A track roller that lifts a pallet deck runs on a 12 mm pin pressed into the face of a crank gear. Its inner ring, 23 mm across at the sides, must stand 5 mm off the gear, so that the deck's wear pad clears the teeth; the roller's outer ring, 32 mm across, turns freely beside it. The pin itself takes the 3.7 kN of lifting load, and 1,200 spacers a year are needed.

The pin carries the load, so this piece only keeps a distance and takes the push when the pin is pressed home. That makes it a plain sleeve: C45, turned, parted off the bar, faced to 5 mm and blackened.

Its outside is 20 mm. That is smaller than the roller's 23 mm inner ring, so the spacer can never touch the part that turns. It still leaves a wall of almost 4 mm, enough to sit square on the gear's face.

The bore is 12.1 mm, a loose fit, because the pin has to pass through it on its way into the gear. The outer edges have 0.5 mm chamfers.

The part in CadQuery (millimetres):

```python
"""Pin spacer."""

import cadquery as cq

EDGE = 0.5  # lead-in chamfer of turned pieces
PILOT_PLAY = 0.1
PIN_D = 12
PIN_SPACER = (PIN_D + PILOT_PLAY, 20, 5)


def sleeve(bore, outside, length):
    return (
        cq.Workplane("XY")
        .circle(outside / 2)
        .extrude(length)
        .edges("%CIRCLE")
        .chamfer(EDGE)
        .faces(">Z")
        .workplane(origin=(0, 0, length))
        .hole(bore)
    )


def make_pin_spacer():
    return sleeve(*PIN_SPACER)


result = make_pin_spacer()
```
